Handle body of a hand-held pipette; 40,000 a year. Sizes in mm from its axis and foot; reading side −y, tip-release side +x.
- A counter frame drops in from above to height 11.6: foot 16.8 across, plates of radius 10.3 at heights 26.5 to 28.1 and 53.7 to 55.3, cut off at x 6.6 to 6.9 and y −8.9 to −9.2, each with a lobe of radius 3.4 about x 9.8, and two carry pinions on an axle between the lobes. From height 80 it has a rim of radius 11.4, cut off at x 7.2 and y −9.5.
- A 13 thread clamps it from below; the flange bears at height 10.
- A 2 × 12 pin along y, at x 11.9 and height 29.2, retains the frame.
- A window 10 wide has its back at y −10.6, heights 24.5 to 81.5; digits show from 30 to 52.
- Release catches, 2.5 tall, start at heights 23.5 and 73, y ±7.1 to 8.7, and travel 10 down.
- A gear (module 0.6, 12 teeth) at x 10.5, height 17, rolls 5 down along fixed teeth on +y, with 20 N.
- The release is a pusher; its spring tab, 4.4 wide, at heights 76.5 to 79, travels with the catches.
- The gear sits in an ejector slide, whose finger, 2.8 wide, at heights 3.3 to 6.1, reaches through the wall into the ejector sleeve. The sleeve's collar is 17.5 across, with its top at height 8. Both move 5 down.
- A tag 8 × 25 × 0.2, centred at height 66 and slanted by 10°, slides out from under the window toward +x.
- Steam at 121 °C.

The body has to hold a frame, guide a moving release and feel solid in the hand, so it is one moulding with cores from both ends. PP with 30% glass bears the steam and grows less with heat than plain PP.

Most of the outer wall is 1.6 to 2.2 mm thick. The floor, from 10 to 11.6 mm, is what the thread's flange clamps against the frame. A spine with 1.3 mm walls wraps the frame's lobes and the carry pinions, and the retaining pin crosses it.

The window's seat is 10 mm wide and the opening behind it 8 mm, which leaves a 1 mm ledge each side. A pointer at the top of the opening marks the reading.

Each catch slot is 12.5 mm tall, 10 mm of travel plus the 2.5 mm catch, so its ends are the stops. The slots end 8.2 mm from the centre, and the catches hook 0.5 mm behind that edge. Six fixed rack teeth are moulded in, which saves a separate rack.

CAD program (CadQuery, mm):

```python
"""Shell."""

import math
import cadquery as cq

DRAFT = 0.55
LEAN = math.tan(math.radians(DRAFT))
PLAY = 0.1
EJECT = 10
SEAM_H, SPLIT_X, GAP = 81.5, 8.3, 0.2
GRIP = [(0, 11.2, 16.5), (9.5, 11.9, 16.9), (24, 12.6, 17.5), (38, 13, 18), (53, 13.2, 18.4), (68, 13.2, 18.7)]  # height, radius, reach to +x
WINDOW_W, WINDOW_H, WINDOW_Y, OPENING_W, OPENING_TOP = 10, 24.5, -10.6, 8, 52.2
TAG_W = 8
TAG_LENGTH = 25
TAG_H = 66
TAG_Y, TAG_TILT, TAG_BED, TAG_PIP, PIP_PITCH = -11.35, math.radians(10), 22.4, 0.25, 14
TAG_PLANE = cq.Plane(
    origin=(0, TAG_Y, TAG_H),
    xDir=(math.cos(TAG_TILT), -math.sin(TAG_TILT), 0),
    normal=(-math.sin(TAG_TILT), -math.cos(TAG_TILT), 0),
)
FLOOR_H = 10
WALL = 1.6
ROOM_R, ROOM_X, ROOM_Y, BACK_R, SPINE_R = 8.8, 6.6, -8.9, 10.2, 3.7
CATCH_HS, CATCH_Y, CATCH_T, CATCH_TALL, BARB = (23.5, 73), 7.1, 1, 2.5, 0.6
TAB_H = 76.5
TAB_W = 4.4
CONE_THREAD = 13
COUNTER_H = 28.2
MODULE = 0.7
WHEEL_TEETH = 20
PINION_TEETH = 8
AXLE_X = MODULE * (WHEEL_TEETH + PINION_TEETH) / 2
BASE_H = COUNTER_H - PLAY - WALL
LOCK_PIN_D, LOCK_PIN_LENGTH, LOCK_PIN_X, LOCK_PIN_H = 2, 12, 11.9, BASE_H + WALL + 1.1
SLEEVE_COLLAR_D = 17.5
GEAR_MODULE = 0.6
GEAR_TEETH = 12
GEAR_H = 17
GEAR_X = 10.5
GEAR_T = 2.6
GEAR_R = GEAR_MODULE * GEAR_TEETH / 2
FINGER_H = 3.3
FINGER_T = 2.8
FINGER_W = 2.8


def block(x0, x1, y0, y1, z0, z1):
    """A box between two corners."""
    return cq.Solid.makeBox(abs(x1 - x0), abs(y1 - y0), abs(z1 - z0), cq.Vector(min(x0, x1), min(y0, y1), min(z0, z1)))


def bore(d, z0, z1):
    """A core or stem with draft: d across at z0, wider toward z1."""
    height = abs(z1 - z0)
    return cq.Solid.makeCone(d / 2, d / 2 + LEAN * height, height, cq.Vector(0, 0, z0), cq.Vector(0, 0, z1 - z0))


def egg(h, r, reach):
    """The handle's section: two half ellipses that reach r to -x and reach to +x."""
    turns = [k * math.pi / 12 for k in range(24)]
    points = [cq.Vector(math.cos(t) * (reach if math.cos(t) > 0 else r), r * math.sin(t), h) for t in turns]
    return cq.Wire.assembleEdges([cq.Edge.makeSpline(points, periodic=True, parameters=list(range(25)))])


def grip(rows):
    """The handle's form through rows."""
    return cq.Workplane(obj=cq.Solid.makeLoft([egg(*row) for row in rows]))


def spine(z, height, r):
    """A slot around the axles, with draft."""
    return (
        cq.Workplane("XY", origin=(0, 0, z))
        .moveTo(AXLE_X / 2, 0)
        .slot2D(AXLE_X + 2 * r, 2 * r)
        .extrude(height, taper=-DRAFT)
    )


def rack(first, last, crest, depth):
    """Teeth first to last of the rack beside the ejector gear, from x = crest down to its root."""
    pitch, slope = math.pi * GEAR_MODULE, math.tan(math.radians(20))
    edge = [(GEAR_R + rise * GEAR_MODULE, GEAR_H + (k + 0.5) * pitch + way * (pitch / 4 - 0.05 + rise * GEAR_MODULE * slope))
            for k in range(first, last + 1) for way, rise in ((-1, 1.1), (-1, -0.8), (1, -0.8), (1, 1.1))]
    edge += [(GEAR_R + 1.9, h) for _, h in (edge[-1], edge[0])]
    top = cq.Wire.makePolygon([cq.Vector(crest, y, z) for y, z in edge[::-1]], close=True)
    root = top.offset2D(depth * LEAN, "intersection")[0].translate(cq.Vector(-depth, 0, 0))
    # the back corner clears the pusher
    corner = (
        cq.Workplane("XY")
        .polyline([(crest + 1, GEAR_R + 0.2), (crest + 1, GEAR_R + 3.2), (crest - 2, GEAR_R + 3.2)])
        .close()
        .extrude(SEAM_H)
    )
    return cq.Workplane(obj=cq.Solid.makeLoft([top, root])).cut(corner)


def shell_room():
    floor = FLOOR_H + WALL
    top_w = 25 + 2 * SEAM_H * LEAN
    sides = (
        cq.Workplane("XY", origin=(ROOM_X - 12.5, ROOM_Y + 12.5, floor))
        .rect(25, 25)
        .workplane(offset=SEAM_H)
        .rect(top_w, top_w)
        .loft(ruled=True)
    )
    return (
        grip([(floor, 10.4, 15.4), (SEAM_H + 1, 11.5, 17)])
        .intersect(sides)
        .union(bore(2 * ROOM_R, floor, SEAM_H + 1))
        .union(spine(BASE_H - GAP, SEAM_H + 1 - BASE_H, SPINE_R))
    )


def skirt_room():
    """Room for the ejector sleeve, cored corners, and the groove that the window hooks into."""
    width = ROOM_X + GAP
    outline = cq.Sketch().push([(width / 2, 0)]).rect(width, 17.4).reset().vertices().fillet(1)
    corners = cq.Workplane("XY").placeSketch(outline).extrude(FLOOR_H, taper=2 * DRAFT)
    groove = cq.Workplane("XY").moveTo(0, -8).rect(4.6, 4.1).extrude(WINDOW_H, taper=DRAFT)
    return cq.Workplane(obj=bore(SLEEVE_COLLAR_D + 0.4, FLOOR_H, 0)).union(corners).union(groove)


def lock_pin_hole(length):
    """Across the spine, just over the frame's lug. The fit is light, for the pusher shuts the pin in."""
    return (
        cq.Workplane("XZ", origin=(LOCK_PIN_X, LOCK_PIN_LENGTH / 2, LOCK_PIN_H))
        .circle(LOCK_PIN_D / 2 - 0.01)
        .extrude(length)
    )


def tag_slot(x0, x1, z0, z1):
    """A stretch of the slanted slot in which the tag slides out sideways."""
    half = TAG_LENGTH / 2 + PLAY
    return block(x0, x1, -half, half, z0, z1).moved(TAG_PLANE.location)


# for the window; the tag's bed runs out as a ramp
seat = (
    cq.Workplane(obj=block(-WINDOW_W / 2, WINDOW_W / 2, -15, WINDOW_Y, WINDOW_H, SEAM_H))
    .union(tag_slot(TAG_W / 2, TAG_W, 0, 2))
    .cut(block(0.5 - TAG_W / 2, TAG_W, -TAG_BED / 2, TAG_BED / 2, -3, 0).moved(TAG_PLANE.location))
)
for y in (-PIP_PITCH / 2, PIP_PITCH / 2):
    pip = cq.Solid.makeCone(2.2, 3, 2 * TAG_PIP, cq.Vector(0, y, -TAG_PIP))
    seat = seat.union(pip.moved(TAG_PLANE.location))

shell = (
    grip(GRIP + [(SEAM_H, *GRIP[-1][1:])])
    .edges("<Z")
    .fillet(0.6)
    .intersect(block(-30, SPLIT_X, -30, 30, -1, SEAM_H + 1))
    .union(bore(2 * BACK_R, 0, SEAM_H))
    .union(spine(BASE_H - WALL, SEAM_H - BASE_H + WALL, SPINE_R + 1.3))  # spine over the carry pinions
    .union(rack(-4, 1, GEAR_X + GEAR_T, 5))
    .cut(shell_room())
    .cut(skirt_room())
    .cut(bore(CONE_THREAD + GAP, FLOOR_H + WALL, FLOOR_H))
    .cut(lock_pin_hole(LOCK_PIN_LENGTH))
)

# Window seat, counter opening with its pointer, and room for the window's tongue
opening = (
    cq.Workplane("XZ", origin=(0, -7, 0))
    .polyline([(-OPENING_W / 2, WINDOW_H), (OPENING_W / 2, WINDOW_H), (OPENING_W / 2, OPENING_TOP), (0.9, OPENING_TOP), (0, OPENING_TOP - 1.4),
               (-0.9, OPENING_TOP), (-OPENING_W / 2, OPENING_TOP)])
    .close()
    .extrude(5)
)
shell = shell.cut(seat).cut(opening).cut(block(-2.6, 2.6, -12, -8, SEAM_H - 2.5, SEAM_H))

# Slots for the pusher's catches and spring tab, and for the slide's finger
for side in (-1, 1):
    for h in CATCH_HS:
        shell = shell.cut(block(5, 12, side * (CATCH_Y - BARB - PLAY), side * (CATCH_Y + CATCH_T + PLAY), h - EJECT, h + CATCH_TALL))
shell = shell.cut(block(12, 17, -TAB_W / 2 - GAP, TAB_W / 2 + GAP, TAB_H - EJECT - 0.5, SEAM_H))
shell = shell.cut(block(8, 12, -FINGER_W / 2 - PLAY, FINGER_W / 2 + PLAY, 0, FINGER_H + FINGER_T + 0.3))

result = shell
```
